- Clamps the two neutral cables of a 600 A feeder to a flat aluminium bar, 8 mm thick, in an indoor wall panel.
- Datum: on the bar's front face, midway between two M10 bolts at x ±40 mm. The bolts are held in the bar from behind and stand out to the front; their washers are 23 mm wide. The bar's outline will follow the lug.
- Cables: two, stranded, up to 500 kcmil, about 21 mm over the strands and up to 26 mm over the insulation. They arrive side by side along y, parallel to the bar.
- All tightening is done from the front.
- 600 A continuous; the joint may rise 65 K.
- One a panel, so 1,000 a year.

This lug needs two cable sockets, a broad contact face and fixings that a spanner reaches from the front. I machine it from extruded 6061-T6 bar and tin it for the joints.

The middle is 52 mm wide, 40 mm long and 48 mm high, between two feet 12 mm thick. At 52 mm the washers on the M10 bolts still clear its sides by 2.5 mm.

The barrels are 22 mm in diameter for strands of 21 mm. They stand 26 mm apart, so that insulated cables fit side by side. Each is blind, 32 mm deep, and an M20 clamping screw presses on the middle of that depth. The screw has 48 - 27 = 21 mm of thread above the barrel, about one diameter, which a soft metal needs.

The whole underside, 106 x 40 mm, lies on the bar. Less the two bolt holes that is about 4,070 mm², or 600/4,070 = 0.15 A/mm².

The model, in CadQuery:

```python
"""Neutral lug. Two barrels for the feeder's neutral, open toward +y, between two bolted feet"""

import cadquery as cq

CLEARANCE = {4: 4.5, 5: 5.5, 6: 6.6, 8: 9, 10: 10.5}  # ISO 273 holes, by screw
BARREL_D = 22
BARREL_PITCH = 26
CABLE_SCREW = 20
NEUTRAL_LUG = (52, 40, 48)
NEUTRAL_LUG_FOOT = (106, 12)
NEUTRAL_LUG_BOLT_D, NEUTRAL_LUG_FIX = 10, 80  # a through-bolt on each side of the barrels, its nut in front
NEUTRAL_LUG_SCREW_Y, NEUTRAL_BARREL_Z, NEUTRAL_BARREL_L = 4, 16, 32


def spaced(count, pitch):
    """Evenly spaced places about 0."""
    return [pitch * (i - (count - 1) / 2) for i in range(count)]


NEUTRAL_LUG_BOLTS = [(x, 0) for x in spaced(2, NEUTRAL_LUG_FIX)]
UP = (True, True, False)

wide, long, high = NEUTRAL_LUG
foot_wide, foot_high = NEUTRAL_LUG_FOOT
barrels = [(x, NEUTRAL_BARREL_Z) for x in spaced(2, BARREL_PITCH)]
barrel_end = long / 2 - NEUTRAL_BARREL_L

lug = (
    cq.Workplane("XY")
    .box(wide, long, high, centered=UP)
    .union(cq.Workplane("XY").box(foot_wide, long, foot_high, centered=UP))
)

barrel = (
    cq.Workplane("XY")
    .polyline([
        (0, long / 2),
        (BARREL_D / 2, long / 2),
        (BARREL_D / 2, barrel_end),
        (0, barrel_end - 4),  # the drill's point
    ])
    .close()
    .revolve(360, (0, 0), (0, 1))
)
for x, z in barrels:
    lug = lug.cut(barrel.translate((x, 0, z)))

lug = (
    lug.faces(">Z").workplane(origin=(0, 0, high))
    .pushPoints([(x, NEUTRAL_LUG_SCREW_Y) for x, _ in barrels])
    .hole(CABLE_SCREW, high - NEUTRAL_BARREL_Z)  # M20
)
lug = (
    lug.faces(">Z").workplane(origin=(0, 0, high))
    .pushPoints(NEUTRAL_LUG_BOLTS)
    .hole(CLEARANCE[NEUTRAL_LUG_BOLT_D])
)

result = lug
```
